The track frames of a 70 kg tracked robot hang on posts outside its 3 mm steel hull walls, and this piece stands inside the wall behind one post, to lead the post's bending down into a steel cross member on the floor. Measured from the point where the post's axis meets the wall's inner face, the cross member's top lies 56.5 mm below, 36 mm wide and centred under the axis; the post's round foot outside the wall is 30 mm across, an M8 screw with a 14 mm sealing washer comes through from inside on the axis, and a battery strap leaves 21.2 mm of room from the wall. When a kerb catches one wheel, as much as 970 N acts on the post, 68 mm outside the wall, and 800 pieces are needed a year.

The kerb makes 970 × 0.068 = 66 N m, which would flex a bare 3 mm wall. A channel with its back on the wall stiffens it and can be welded to both wall and cross member, so I choose S235, laser cut and folded from 3.04 mm sheet.

It is 32 mm wide, which spans the 30 mm foot and stays within the cross member's 36 mm. Only the 19.8 mm between its bends lies on the wall, but this strip backs the foot from top to bottom, where the post's bending presses. It runs from the cross member to 22 mm above the axis, past the foot's edge. The flanges reach 20 mm from the wall, 1.2 short of the strap. At the screw hole the section modulus, with the bends' round corners, is about 507 mm³, so the rib sees 130 MPa even if it carries everything, 55% of the steel's yield point.

The bends have a 3 mm inner radius. Between them 19.8 mm of the back stays flat, enough for the 14 mm washer round the 9 mm hole.

The model, in OpenSCAD:

```openscad
// Hull rib. A channel with its back on the hull's side; it takes a post's moment down into a cross member. Its origin lies on the post's axis

$fn = 96;

CLEAR_8 = 9;  // ISO 273 medium clearance hole
GAUGE_16 = 1.52;
GAUGE_11 = 3.04;
TRAY_T = GAUGE_16;
SIDE_T = GAUGE_11;
FLOOR_Z = 82;
FLOOR_TOP = FLOOR_Z + TRAY_T;
MEMBER_H = 20;
MEMBER_TOP = FLOOR_TOP + MEMBER_H;
POST_Z = 160;
RIB_W = 32;
RIB_DEPTH = 20;
RIB_OVER = 22;  // a rib ends so far above its post
eps = 0.01;

// A rectangle from x = -depth to 0, with its two corners at x = 0 rounded.
module round_backed(depth, width, radius) {
    hull() {
        translate([-depth, -width / 2])
            square([depth - radius, width]);
        for (side = [-1, 1])
            translate([-radius, side * (width / 2 - radius)])
                circle(radius);
    }
}

// The section of a folded channel, open towards -x, with the same inner radius in each bend.
module bent_section(depth, width, thickness, radius) {
    difference() {
        round_backed(depth, width, radius + thickness);
        translate([-thickness, 0])
            round_backed(depth - thickness + eps, width - 2 * thickness, radius);
    }
}

difference() {
    translate([0, 0, MEMBER_TOP - POST_Z])
        linear_extrude(POST_Z - MEMBER_TOP + RIB_OVER)
            bent_section(RIB_DEPTH, RIB_W, SIDE_T, SIDE_T);
    translate([-SIDE_T - eps, 0, 0])
        rotate([0, 90, 0])
            cylinder(d = CLEAR_8, h = SIDE_T + 2 * eps);
}
```
